- The roll control at the left wing's trailing edge; 200 a year.
- Datum: the hinge line, on the wing's upper skin, 13 mm above its flat underside.
- The opening in the wing is 279 long. The trailing edge lies 65 behind the datum at the inner end and 53 at the outer, and the surface continues the wing's section.
- Hinge: a clear film 26 wide and 275 long, glued on top across a gap of 1.6. It needs a flat seat that falls aft at 9°.
- Travel: 22° up, 28° down, without touching the wing.
- Control horn: glued underneath, 33 from the inner end. Its foot covers 7.5 to 26 behind the datum; its tongue is 7 long, 3 thick and 2.3 high, 11 to 18 behind.
- Loads: 0.08 N m about the hinge in cruise; the pushrod can pull 22 N.
- Outdoors, rough handling.

It has to be light, match the wing's curve and survive knocks. Foam steamed in a two-part mould does all three, and at this size it can be solid.

The length is 277, which leaves 1 mm at each end. The ends have 0.7° of draft. The trailing edge is kept 3.4 thick, about as thin as the foam fills.

The hinge is on top, so the lower front edge swings forward when the surface goes down. The front face is therefore upright for only 2 mm and then slopes back at about 31°, to some 7 mm behind the hinge at the underside. Without that bevel it would jam against the wing.

On top, a flat land at 9° takes the film, with about 12 mm of bond behind the gap; film glued over a curve would resist bending. Underneath, a slot 7.6 x 3.6 and 2.6 deep takes the horn's tongue, so the pushrod's pull goes into the foam and not only into the glue under the foot.

The part in FreeCAD (millimetres):

```python
"""Left aileron, in the wing's axes.

x runs forward from the wing's leading edge near the root, y outward from the aircraft's middle, z up from the wing's flat underside.
The hinge line, which is the brief's datum, lies at x = -275, z = 13; the aileron's inner end is at y = 467.
"""

import math
import FreeCAD as App
import Part
from FreeCAD import Vector

DRAFT = 0.7  # degrees, on the two ends
POCKET_DRAFT = 2
EDGE = 3.4  # trailing edges are as thin as the foam fills
WING_ROWS = [
    (-2, 24, -358, 35, 16.5), (20, 24, -358, 35, 16.5), (40, 22, -356, 35, 16.5), (60, 14, -352, 35, 16.5),
    (80, 5, -348, 35, 16.5), (105, 1, -346, 35, 16.5), (140, 0, -345, 35, 16.5), (200, 0, -345, 35, 16.4),
    (280, 0, -344, 34.7, 16.3), (370, -2, -342, 34, 16.1), (460, -4, -340, 33, 16), (530, -7, -338, 32, 16),
    (590, -12, -336, 30.5, 16), (635, -18, -334, 29, 16), (675, -29, -332, 27.5, 15.8), (712, -45, -330, 25.5, 15.5),
    (748, -63, -328, 23, 15.1), (782, -81, -324, 20, 13.8), (812, -102, -318, 16.5, 11.8), (834, -125, -308, 13, 9.6),
    (849, -151, -293, 10, 7.6), (857, -176, -274, 7.8, 6), (860, -198, -254, 6.5, 5)]
CHORD_ZERO, CHORD_RISE = -360, 0.026  # the chord plane leaves the flat underside here, with this slope
AILERON_X, AILERON_Y, HINGE_Z, AILERON_SLOPE = -275, (467, 744), 13, 9
AILERON_LINK_Y = 500
AILERON_TRAVEL = (-28, 22)
HINGE_GAP = 1.6
HINGE_LAND = 2
AILERON_STRIP_W = 26
HORN_T = 3
HORN_TONGUE = (-18, -11)


def tan(degrees):
    return math.tan(math.radians(degrees))


def tapered(x0, x1, y0, y1, height, taper, origin, rotation=App.Rotation()):
    """A block on a rectangle between these edges, its four sides leaning inward by taper."""
    d = height * tan(taper)
    block = Part.makeWedge(x0, 0, -y1, -y1 + d, x0 + d, x1, height, -y0, -y0 - d, x1 - d)
    upright = App.Placement(Vector(0, 0, 0), App.Rotation(Vector(1, 0, 0), 90))
    block.Placement = App.Placement(origin, rotation) * upright
    return block


def closed(points, *corners):
    """A wire of a spline through points, and of straight lines back over the corners."""
    back = [points[-1], *corners, points[0]]
    curve = Part.BSplineCurve()
    curve.interpolate(Points=points, Parameters=[float(k) for k in range(len(points))])
    return Part.Wire([curve.toShape(), *(Part.makeLine(a, b) for a, b in zip(back, back[1:]))])


def wing_section(y, lead, trail, thick, rear):
    """A flat-bottomed section like the Clark Y, from the trailing edge over the nose."""
    nose = CHORD_RISE * (lead - CHORD_ZERO)
    heights = [EDGE, rear, 0.55 * thick + 0.6 * rear, thick, *(nose + k * (thick - nose) for k in (0.975, 0.8, 0.54, 0.27)), nose, 0.5 * nose, 0.12 * nose, -0.2 * nose]
    points = [Vector(lead - (lead - trail) * (1 - k / 8) ** 2, y, z) for k, z in enumerate(heights)]
    return closed(points, Vector(trail, y, heights[-1]))


def wing_loft():
    wing = Part.makeLoft([wing_section(*row) for row in WING_ROWS], True, False, False, 8)
    return wing.common(Part.makeBox(600, 1000, 100, Vector(-450, -50, 0)))


AILERON_HINGE = Vector(AILERON_X, 0, HINGE_Z)


def strip_land(hinge, slope, width, y0, y1):
    """What is taken off the upper face to give the hinge strip a flat land."""
    return tapered(-width / 2 - 0.3, width / 2 + 0.3, y0, y1, 4, -30, hinge, App.Rotation(Vector(0, 1, 0), -slope))


def behind_hinge(hinge, thick, travel):
    """All that lies behind a control surface's front face, which is bevelled for its downward travel."""
    bevel = thick * tan(travel)
    profile = [(-HINGE_GAP / 2 - 0.1, 6), (-HINGE_GAP / 2, -HINGE_LAND), (-bevel - 0.5, -thick), (-bevel - 4.5, -thick - 8), (-120, -thick - 8), (-120, 6)]
    points = [hinge + Vector(x, -900, z) for x, z in profile]
    return Part.Face(Part.makePolygon(points + points[:1])).extrude(Vector(0, 1800, 0))


def horn_slot(link, depth):
    """The slot in a control surface's underside for the horn's tongue."""
    return tapered(HORN_TONGUE[0] - 0.3, HORN_TONGUE[1] + 0.3, -HORN_T / 2 - 0.3, HORN_T / 2 + 0.3, 3.6, POCKET_DRAFT, link - Vector(0, 0, depth + 1))


AILERON_LINK = Vector(AILERON_X, AILERON_LINK_Y, HINGE_Z)

aileron = wing_loft()
aileron = aileron.common(tapered(-400, AILERON_X + 5, *AILERON_Y, 30, DRAFT, Vector(0, 0, -1)))
aileron = aileron.common(behind_hinge(AILERON_HINGE, HINGE_Z, -AILERON_TRAVEL[0]))
aileron = aileron.cut(strip_land(AILERON_HINGE, AILERON_SLOPE, AILERON_STRIP_W, AILERON_Y[0] - 5, AILERON_Y[1] + 5))
aileron = aileron.cut(horn_slot(AILERON_LINK, HINGE_Z))

result = aileron
Part.show(result)
```
